Fibre amplifiers clip side by side onto a rail on each flank of an upright bar. Heights run from the bar's lower end.
- Amplifiers: made for EN 60715 rail, 35 × 7.5 mm; up to eighteen at 11 mm pitch, starting at 2 mm.
- Bar: 16 mm thick, 194 mm high, M4 threads at 28, 113 and 172 mm.
- A clamp inside the rail's channel closes up the row. Its M3 screw always enters from the robot side, 3.5 mm from the rail's back, and must slide 2 mm either way, about 8 mm on the rail that faces right and about 7 mm on the one that faces left.
- One rail faces left and the other right; they should be the same piece.
- The row pulls with 18 N along the rail when the robot accelerates.
- Ten pieces a year, dry air.

The clips fix the section, so I buy it as standard 6063-T6 profile, 1 mm thick, and saw it. Eighteen amplifiers from 2 mm end at 200 mm, and that is the length; the last 6 mm overhang the bar harmlessly.

Three 4.5 mm holes in the back meet the bar's threads. The screw heads lie in the channel, under the amplifiers.

The clamp's slot is 3.4 mm wide, with 5 mm between its end centres, at 5 and 10 mm. The screw needs 6 to 10 mm on the right and 5 to 9 mm on the left, so the slot just covers both and must not be shortened. Facing left or right brings a different wall toward the robot. The slot therefore goes through both walls in one cut, and one piece serves either side.

The part in CadQuery (millimetres):

```python
"""Top-hat rail."""

import cadquery as cq

CLEARANCE = {3: 3.4, 4: 4.5, 5: 5.5, 6: 6.6}
HAT_L = 200
HAT_W, HAT_H, HAT_WEB, HAT_T = 35, 7.5, 27, 1  # EN 60715 TH35-7.5
HAT_SCREWS_Z = (28, 113, 172)
CLAMP_SCREW_X, CLAMP_SLOT_Z, CLAMP_SLOT_L = 3.5, 7.5, 5  # its screw faces the robot, between the bar and the row


def hat_section():
    half = [(0, HAT_WEB / 2), (HAT_H - HAT_T, HAT_WEB / 2), (HAT_H - HAT_T, HAT_W / 2), (HAT_H, HAT_W / 2), (HAT_H, HAT_WEB / 2 - HAT_T), (HAT_T, HAT_WEB / 2 - HAT_T)]
    return [(x, -y) for x, y in half] + half[::-1]


rail = cq.Workplane("XY").polyline(hat_section()).close().extrude(HAT_L)

screw_holes = (
    cq.Workplane("YZ")
    .pushPoints([(0, z) for z in HAT_SCREWS_Z])
    .circle(CLEARANCE[4] / 2)
    .extrude(HAT_T)
)

# through both walls, so that one rail serves either side
clamp_slot = (
    cq.Workplane("XZ")
    .center(CLAMP_SCREW_X, CLAMP_SLOT_Z)
    .slot2D(CLAMP_SLOT_L + CLEARANCE[3], CLEARANCE[3], 90)
    .extrude(HAT_WEB / 2, both=True)
)

result = rail.cut(screw_holes).cut(clamp_slot)
```
